Where a car charger's lead leaves the connector's handle, it would kink at the hard edge each time a driver swings it. This part spreads that bend.

- The lead's sheath is 14 mm across. The part is threaded on before the connector is wired, and must then stay snug on the sheath.
- The handle is two half shells that close round the part. Their end wall is 2.5 mm thick with a 20 mm hole on the lead's axis.
- Measured inward from the wall's outer face, the space behind it is free to 10 mm deep and 34 mm across. The end face outside is 40 mm across.
- Ribs in the handle take the pull on the lead, and the handle is drained, so neither pull nor sealing falls to this part.
- It lives in sun and rain at −30 to +55 °C, and is bent at every charge.
- Quantity: 20,000 a year.

The lead should go from rigid at the handle to free over some length, so the boot gets softer towards its tip. It is EPDM rubber, which stands sun and ozone and still bends at −30 °C.

Outside the handle it is a cone 40 mm long, tapering from 26 to 17.2 mm across. Five ring grooves of 1.4 mm radius let it bend. The rubber under them thins from 4.2 mm near the handle to 1.8 mm near the tip, so the bend is spread and does not gather at one edge.

The bore is 13.2 mm, 0.4 mm a side under the sheath, and grips it lightly.

A neck, 20 mm across and 2.6 mm wide, sits in the handle's hole with 0.1 mm to spare on the 2.5 mm wall. A 26 mm flange, 3 mm thick, lies behind the wall. The closing shells trap it, so it needs no glue or clip.

It is compression moulded round a core rod. The mould parts along the axis, because the neck and grooves would lock in one that opened endwise.

The model, in build123d:

```python
"""Boot."""

from build123d import *

SHELL = 2.5
BOOT_NECK = 20
BOOT_BORE = 13.2
BOOT_L = 40

bore, neck, rim, lip = BOOT_BORE / 2, BOOT_NECK / 2, BOOT_NECK / 2 + 3, -SHELL - 0.1
with BuildPart() as boot:
    with BuildSketch(Plane.XZ):
        Polygon((bore, lip - 3), (rim, lip - 3), (rim, lip), (neck, lip), (neck, 0), (rim, 0), (bore + 2, BOOT_L), (bore, BOOT_L), align=None)
        with Locations([(rim - z / 10, z) for z in range(8, BOOT_L - 6, 6)]):
            Circle(1.4, mode=Mode.SUBTRACT)
    revolve()

result = boot.part
```
